Our pipette shows its volume on stacked rings, like an odometer. We need the small wheel that advances one ring by a digit when the ring above completes a turn. Between carries it must not be able to rotate, so that the lower ring stays put.

It runs on a fixed 1 mm pin, parallel to the rings' axis and 5.6 mm from it. Take the top of the lower ring's rim as zero. That rim is 8.5 mm across and 2 high. On it stands a 20-tooth gear, module 0.4, from 0 to 0.8. The upper ring has just two such teeth, from 0.9 to 1.7, then an 8.5 mm rim above. This rim is notched over the gap between the two teeth, 1.15 high. One carry must turn the lower ring 36 degrees.

The same wheel repeats on the pin every 3.7 mm. Load is only the drag of an acetal ring. It is never steamed. Two go into each pipette: 40,000 a year.

One digit is 36 degrees, or two of the gear's 20 teeth. With eight teeth of module 0.4 the pinion's pitch radius is 1.6, which with the gear's 4.0 fills the 5.6 mm centre distance. Each carry is then a quarter turn.

All eight teeth span 1.45 mm in the 1.7 mm between the rims, so they meet both the gear and the two carry teeth. Every second tooth is 0.8 mm longer and reaches beside the upper rim. Between carries two of these long teeth straddle that rim with under 0.1 mm of room, and the pinion cannot turn. At a carry, the notch lets one through.

Below the teeth the hub is only 2.2 mm across, which clears the lower rim by 0.25. The total height of 3.35 leaves 0.35 to the next pinion. The bore is 1.06 for the 1 mm pin.

It is moulded in PA6, since acetal running on the acetal rings would wear more.

The part in build123d (millimetres):

```python
"""Carry pinion. It floats between the rims of two rings; every second tooth is long, and rides on the upper rim.
Here z = 0 is the hub's foot, 1 mm below the top of the lower ring's rim, from which the brief counts."""

from build123d import *

RUN = 0.06  # play of the bore on the pin
UP = (Align.CENTER, Align.CENTER, Align.MIN)
DIGIT_PITCH = 3.7
TOOTH_T = 0.8
PINION_TEETH, PINION_ROOT, PINION_FLANK = 8, 1.1, [(1, 0.22), (1.6, 0.28), (1.9, 0.15)]
AXLE_D = 1
PINION_HUB = 1.1
PINION_FLOAT = 0.35


def toothed(root, flank, angles):
    """A disc with a tooth at each of the angles."""
    with BuildSketch() as tooth:
        with BuildLine():
            sides = [ThreePointArc([(r, side * w) for r, w in flank]) for side in (1, -1)]
            Line(sides[0] @ 0, sides[1] @ 0)
            Line(sides[0] @ 1, sides[1] @ 1)
        make_face()
    with BuildSketch() as wheel:
        Circle(root)
        for angle in angles:
            add(tooth.sketch, rotation=angle)
    return wheel.sketch


angles = [k * 360 / PINION_TEETH for k in range(PINION_TEETH)]
with BuildPart() as pinion:
    Cylinder(PINION_ROOT, DIGIT_PITCH - PINION_FLOAT, align=UP)
    with BuildSketch(Plane.XY.offset(PINION_HUB)):
        add(toothed(PINION_ROOT, PINION_FLANK, angles))
    extrude(amount=2 * TOOTH_T - 0.15)
    with BuildSketch(Plane.XY.offset(PINION_HUB)):
        add(toothed(PINION_ROOT, PINION_FLANK, angles[1::2]))
    extrude(amount=DIGIT_PITCH - PINION_FLOAT - PINION_HUB)
    Cylinder((AXLE_D + RUN) / 2, DIGIT_PITCH, align=UP, mode=Mode.SUBTRACT)

result = pinion.part
```
